- A white border round a gauge's dial, which also carries the window at the right height.
- Datum: the front face of a flange in the bezel. The flange's bore is 53.6 mm, and its metal edge should not show from the front.
- The bezel's opening in front of the flange is 56.4 mm in diameter.
- The window rests 1.4 mm in front of the datum on a flat rim from 55.2 to 56.2 mm in diameter.
- The dial's face lies 0.6 mm behind the datum. Its ticks end on a 52.8 mm circle and must stay readable at a slant.
- The pointer's tip sweeps a 51.0 mm circle, 0.2 to 0.4 mm in front of the datum.
- A thumb on the window may press with up to 12.5 N.
- Room temperature, dry. 8,000 a year.

This small ring carries almost no load, so I mould it in white ABS and need no paint. It is cemented into the bezel.

The bore of 53.0 mm hides the flange's edge by 0.3 mm all round. It stays 0.1 mm outside the ticks and 1.0 mm clear of the pointer.

Only the first 0.5 mm of the bore stands nearly straight. From there a cone opens to 55.2 mm at the top, so the ring hides less of the outer ticks at a slant than a straight wall would. The flat left on top is nearly 0.5 mm wide and meets the window's rim. A 12.5 N push there gives 12.5 / 83 = 0.15 N/mm².

Outside, 56.2 mm leaves 0.1 mm a side in the bezel. The upright round walls have at least 1° of draft. A flat 0.15 mm deep on the edge takes the gate, so its trimmed stub stays clear of the bezel. The flat itself has no draft, but at 1.4 mm high and 5.8 mm wide it still leaves the mould.

The model, in CadQuery:

```python
"""Dial ring."""

from math import radians, tan
import cadquery as cq

BEZEL_FRONT = 19
DIAL_BACK = 13.8
RING_BORE = 53
FLANGE_T = 0.6
LIP_H = 0.8
DIAL_T = 0.6
WINDOW_D = 56.2
WINDOW_T = 1.8
MOULD_DRAFT, GATE_FLAT_R, RING_LAND = 1, 27.95, 0.5
RING_BACK, WINDOW_BACK = DIAL_BACK + DIAL_T + FLANGE_T, BEZEL_FRONT - LIP_H - WINDOW_T
RING_H = WINDOW_BACK - RING_BACK

taper = 2 * RING_H * tan(radians(MOULD_DRAFT))
ring = (
    cq.Workplane("XZ")
    .polyline([
        (RING_BORE / 2, 0),
        (WINDOW_D / 2, 0),
        ((WINDOW_D - taper) / 2, RING_H),
        (WINDOW_D / 2 - RING_LAND, RING_H),
        ((RING_BORE + taper) / 2, RING_LAND),
    ])
    .close()
    .revolve(360, (0, 0), (0, 1))
)
gate_flat = (
    cq.Workplane("YZ", origin=(GATE_FLAT_R, 0, 0))
    .rect(WINDOW_D, 4 * RING_H)
    .extrude(1)
)

result = ring.cut(gate_flat)
```
